- One half of the housing for a worm and toothed arm, hung under a roof vent's crossbar.
- Datum: pivot axis at 0, x toward the worm, y up, depth from the joint face.
- Worm: axis in the joint face at x 23.75, outside diameter 20 mm, thrust faces 12 mm across at y ±6.95. Journals 4.8 mm up to y 11, and 7.8 mm downward, into a 12.5 mm extension that starts at y -19.7.
- Arm: 3 mm thick, centred on the joint face, toothed to radius 16.25 mm. Its shank rises between x -26 and -12, and swings 83° toward the worm and 8° away from it.
- Pivot pin: 4 mm, 12 mm grip over both halves.
- Other half: 2.9 × 13 mm screws through 4 mm at (9, -20), (-24, -10) and (40, 4). Slots 3 mm wide at (-5, -20) and (47, 4) take dowels.
- Crossbar: underside at y 12, seats at y 3, with 3.5 mm screws from below at x -38.5 and 56.
- Depth free: 12.5 mm at the worm, 6.5 mm at the front seat.
- Loads: 740 N of worm thrust either way, 150 N pull at a seat.
- -20 to 70 °C, 40,000 a year.

Worm thrust sets the material. At the lower shoulder, 740 N on a ring of 12 by 8 mm is about 12 MPa, which PA6-GF30 carries without separate bearings.

The half is moulded with its parting on the worm's axis. Both bearings and the thrust faces therefore come straight out of the mould, and the worm is laid in from the side. The bores are 5 and 8 mm, which leaves 0.2 mm on the journals for moulding scatter.

The half is 4 mm deep, which leaves 2.35 mm of wall beside the arm, with a 12.1 mm radius shell round the worm. The pivot hole is 3.95 mm, tight on the pin, so the pin sets one half to the other. Two 2.8 mm dowels only stop them turning.

Three bosses 9.2 mm high give the screws 9 mm of grip. Two half-ears, 4 mm thick, seat against the crossbar and take its screws.

The model, in FreeCAD:

```python
"""Gear case. Drawn upward from the joint face at z 0, then mirrored: its depth runs toward -z."""

from math import radians, tan

import FreeCAD as App
import Part
from FreeCAD import Vector

WALL, DRAFT, PLAY = 2.5, 1, 0.3
PILOT = {2.9: 2.3, 3.5: 2.7}  # cored holes for thread-forming screws
PIN_SPAN = 12
MODULE = 1.5
TEETH = 20
ADDENDUM = 1.25
WORM_PITCH_D = 17.5
WORM_D = WORM_PITCH_D + 2 * ADDENDUM
PITCH_R = MODULE * TEETH / 2
THRUST_Z = 7
TIP_D = 5
TIP_Z = 11
SHAFT_D = 8
NOSE_Z = -19
PIVOT_FIT_D = 3.95
CENTRES = PITCH_R + WORM_PITCH_D / 2
PIVOT_Z = 72
CASE_T, CASE_BOSS_H, EAR_Z, EAR_T, EARS = 4, 9.2, 71, 4, (-38.5, 56)
CASE_SCREWS, DOWELS, DOWEL_D = ((9, -20), (-24, -10), (40, 4)), ((-5, -20), (47, 4)), 3
ARM_T = 3
FIT = 0.1


def outline(points, z, inset=0):
    """A wire at height z through points (x, y), or (x, y, corner radius), counterclockwise and moved in by inset."""
    corners = [Vector(p[0], p[1], z) for p in points]
    stops = []
    for i, corner in enumerate(corners):
        before = corner - corners[i - 1]
        after = corners[(i + 1) % len(corners)] - corner
        n1 = Vector(-before.y, before.x, 0).normalize()
        n2 = Vector(-after.y, after.x, 0).normalize()
        inward = (n1 + n2) * (1 / (1 + n1.dot(n2)))
        if len(points[i]) == 3:
            centre = corner + inward * points[i][2]
            r = points[i][2] - inset
            middle = (n1 + n2).normalize()
            stops.append((centre - n1 * r, centre - middle * r, centre - n2 * r))
        else:
            stops.append((corner + inward * inset,))
    edges = []
    for i, stop in enumerate(stops):
        edges.append(Part.LineSegment(stops[i - 1][-1], stop[0]).toShape())
        if len(stop) == 3:
            edges.append(Part.Arc(*stop).toShape())
    return Part.Wire(edges)


def block(xs, ys, tip, root, draft=0.6):
    """A drafted block that spans xs and ys at the height tip and grows down toward root."""
    grow = (tip - root) * tan(radians(draft))
    corners = [(xs[0], ys[0]), (xs[1], ys[0]), (xs[1], ys[1]), (xs[0], ys[1])]
    return Part.makeLoft([outline(corners, root, -grow), outline(corners, tip)], True, True)


def posts(places, d, tip, root, draft=0.6):
    """Drafted bosses or cored holes, d across at the height tip."""
    height = abs(root - tip)
    return [
        Part.makeCone(
            d / 2, d / 2 + height * tan(radians(draft)), height, Vector(x, y, tip), Vector(0, 0, root - tip)
        )
        for x, y in places
    ]


def half_barrel(r, y0, y1):
    """Half a cylinder about the worm's axis, with drafted ends."""
    barrel = Part.makeCylinder(r, 60, Vector(CENTRES, -30, 0), Vector(0, 1, 0))
    return barrel.common(block((0, 2 * CENTRES), (y0, y1), r + 1, 0))


def case_room():
    """What one half of the gear case leaves free: for sector and arm, the worm, its journals and two screws."""
    points = [(-29.5, 14), (-29.5, 2), (-11, -14), (15, 0), (15, 14), (-29.5, 14)]
    arm = Part.Face(Part.makePolygon([Vector(x, y, 0) for x, y in points])).extrude(Vector(0, 0, ARM_T / 2 + 0.15))
    screws = [
        Part.makeCylinder(1.9, EAR_T + 2, Vector(x, 1 - (EAR_T + 2) / 2, 0), Vector(0, 1, 0))
        for x in EARS
    ]
    return Part.makeCylinder(PITCH_R + 2, ARM_T / 2 + 0.15).multiFuse([
        arm,
        half_barrel(WORM_D / 2 + PLAY, -THRUST_Z, THRUST_Z),
        half_barrel(TIP_D / 2, 0, TIP_Z + 3),
        half_barrel(SHAFT_D / 2, NOSE_Z - 1, 0),
        *screws,
    ])


def case_half():
    ear, rear, front = EAR_Z - PIVOT_Z, EARS[0] + 6, EARS[1] - 4.5
    plate = [(rear, TIP_Z - 0.5), (rear, -8, 5), (-14, -24, 10), (14, -24, 4), (19, -14), (CENTRES, -8), (35, -7),
             (front, ear + 0.5), (front, 9, 3), (CENTRES, TIP_Z - 0.5)]
    top = outline(plate, CASE_T, CASE_T * tan(radians(DRAFT)))
    half = Part.makeLoft([outline(plate, 0), top], True, True)
    half = half.fuse(half_barrel(WORM_D / 2 + 2.1, -THRUST_Z - 3, TIP_Z - 0.1))
    half = half.fuse(half_barrel(SHAFT_D / 2 + WALL, NOSE_Z, 0))
    for xs in ((EARS[0] - 5, rear + 1), (front - 1, EARS[1] + 5)):
        half = half.fuse(block(xs, (ear + 0.06, ear + EAR_T - 0.06), 5.5, 0))
    pivot = Part.makeCylinder(PIVOT_FIT_D / 2, 2 * PIN_SPAN, Vector(0, 0, -PIN_SPAN))
    return half.multiFuse(posts([(0, 0)], 10, PIN_SPAN / 2, CASE_T, 5)).cut(case_room()).cut(pivot)


result = (
    case_half()
    .multiFuse(posts(CASE_SCREWS, 6, CASE_BOSS_H, CASE_T))
    .cut(posts(CASE_SCREWS, PILOT[2.9], 0, CASE_BOSS_H))
    .multiFuse(posts(DOWELS, DOWEL_D - 2 * FIT, -DOWEL_D, 0))
    .removeSplitter()
    .mirror(Vector(0, 0, 0), Vector(0, 0, 1))
)
Part.show(result)
```
